Toward the end of each stroke, the mechanism of an air actuator pushes its piston arms outward against the cylinder wall. A sliding pad is needed between the two.

- Cylinder: anodised aluminium, diameter 68 mm.
- Pocket in the arm: 21 mm along the cylinder, 13 mm across, corner radius 3.5 mm, with a flat floor 30.4 mm from the cylinder's axis. The arm's own surface lies about 32.6 mm from that axis.
- Force on one pad: 2.1 kN, with 180 Nm at the actuator's shaft.
- Travel: 40 mm a stroke, at about 80 mm/s.
- The pad must stay in its pocket while the piston is handled and pushed in. It also shuts in the end of a loose pin beside it.
- Grease from assembly only; -20 to +80 °C.
- Four in each actuator: 32,000 a year.

The pad slides under load with little grease, and its friction comes straight off the output. PTFE filled with carbon and graphite gives low friction on an anodised bore, and the filler limits wear and creep. With its rounded corners the pad covers 262 mm², so the pressure is 2,100 / 262 = 8.0 MPa.

It is milled from strip, since the only shaped face is the one that slides. That face is crowned to a radius of 33.95 mm, 0.05 mm under the cylinder's, so the load spreads over the whole width instead of two edges. From the pocket's floor this makes the pad 3.55 mm thick in the middle, and it stands about 1.3 mm proud of the arm, so metal can't touch the bore.

The outline is 0.06 mm larger than the pocket each way. That light press holds the pad during assembly without screws or glue. In service the cylinder wall keeps it in, and the pad in turn keeps the pin in its hole.

CAD program (CadQuery, mm):

```python
"""Piston support. A filled PTFE pad, crowned to the bore.

Z = 0 is the pocket's floor, and Z points to the cylinder's wall. The cylinder's axis runs along X, 30.4 mm below the floor."""

import cadquery as cq

BORE = 68
GUIDE_LENGTH = 21
GUIDE_WIDTH = 13
GUIDE_R = 3.5
GUIDE_FLOOR = 30.4
GUIDE_PLAY, GUIDE_GRIP = 0.1, 0.06  # in the bore, and tight in their pockets


bore = (
    cq.Workplane("YZ", origin=(0, 0, -GUIDE_FLOOR))
    .circle((BORE - GUIDE_PLAY) / 2)
    .extrude(GUIDE_LENGTH, both=True)
)

pad = (
    cq.Workplane("XY")
    .rect(GUIDE_LENGTH + GUIDE_GRIP, GUIDE_WIDTH + GUIDE_GRIP)
    .extrude(GUIDE_WIDTH)
    .edges("|Z")
    .fillet(GUIDE_R + GUIDE_GRIP / 2)
    .intersect(bore)
)

result = pad
```
